Between the swivel and the anchor hook of a cable puller we need a yoke. The full pull, 19.6 kN, passes through it.

Set the datum at the hook pin's axis. The pin is 12 mm thick and offers 29.6 mm between its head and its clip. On it hangs the hook's eye, a ring of 11 mm wire, 37 mm across, which must swing freely. The swivel's 11 mm shank comes in along the centre line. Its head ends 16 mm inside the yoke's outer face and must stay clear of the eye. Under the head lies a loose steel block, 22 × 26 mm and 8 mm thick, its long edges rounded to 3 mm, which passes the pull to the yoke.

Yoke and hook turn together on the shank, outdoors and greased. 50,000 a year.

Bent from one strip, the yoke has no weld in the load path. It is C45, 3 mm thick and 26 mm wide, stamped and folded to a U, hardened to 42 HRC, then zinc plated and baked.

Each leg takes 9.8 kN. Beside the 12.5 mm pin hole there is (26 - 12.5) × 3 = 40.5 mm² left, so the stress is 242 MPa. The legs have round ends about the hole.

The inside gap is 23 mm, which takes the 22 mm block. The bends have an inside radius of 4.5 mm, so the block's edges bear in them instead of on the flat base: the legs are pulled straight, and the base is hardly bent. Over the legs it measures 29 mm, which leaves the pin 0.6 mm of play.

The base's outer face is 36 mm from the pin. That keeps the swivel's head off the hook's eye. The shank passes through an 11.5 mm hole.

The model, in OpenSCAD:

```openscad
// Clevis.

$fn = 96;

eps = 0.01;

PIVOT_HOLE = 12.5;
CLEVIS_T = 3;
CLEVIS_R = 4.5;
CLEVIS_W = 26;
CLEVIS_GAP = 23;
CLEVIS_REACH = 36;
SWIVEL_HOLE = 11.5;

// A strip along +x from the origin, its two corners at the origin's end rounded.
module trough(length, width, r) {
    hull() {
        for (s = [-1, 1])
            translate([r, s * (width / 2 - r)])
                circle(r);
        translate([r, -width / 2])
            square([length - r, width]);
    }
}

// A U of sheet, gap wide inside, whose legs have the outline of the children and rise from its lowest edge.
module folded(bottom, size, gap, t, r) {
    width = gap + 2 * t;
    intersection() {
        linear_extrude(width + 2 * eps, center = true)
            children();
        rotate([90, 0, 90])
            linear_extrude(2 * size, center = true)
                translate([bottom, 0])
                    difference() {
                        trough(2 * size, width, r + t);
                        translate([t, 0])
                            trough(2 * size, gap, r);
                    }
    }
}

// A leg with a round end about its hole, reach above its root.
module lug(width, reach, hole) {
    difference() {
        union() {
            circle(width / 2);
            translate([-width / 2, -reach])
                square([width, reach]);
        }
        circle(hole / 2);
    }
}

module clevis() {
    difference() {
        folded(-CLEVIS_REACH, CLEVIS_REACH + CLEVIS_W / 2, CLEVIS_GAP, CLEVIS_T, CLEVIS_R)
            lug(CLEVIS_W, CLEVIS_REACH, PIVOT_HOLE);
        rotate([90, 0, 0])
            cylinder(h = CLEVIS_REACH + CLEVIS_T, r = SWIVEL_HOLE / 2);
    }
}

clevis();
```
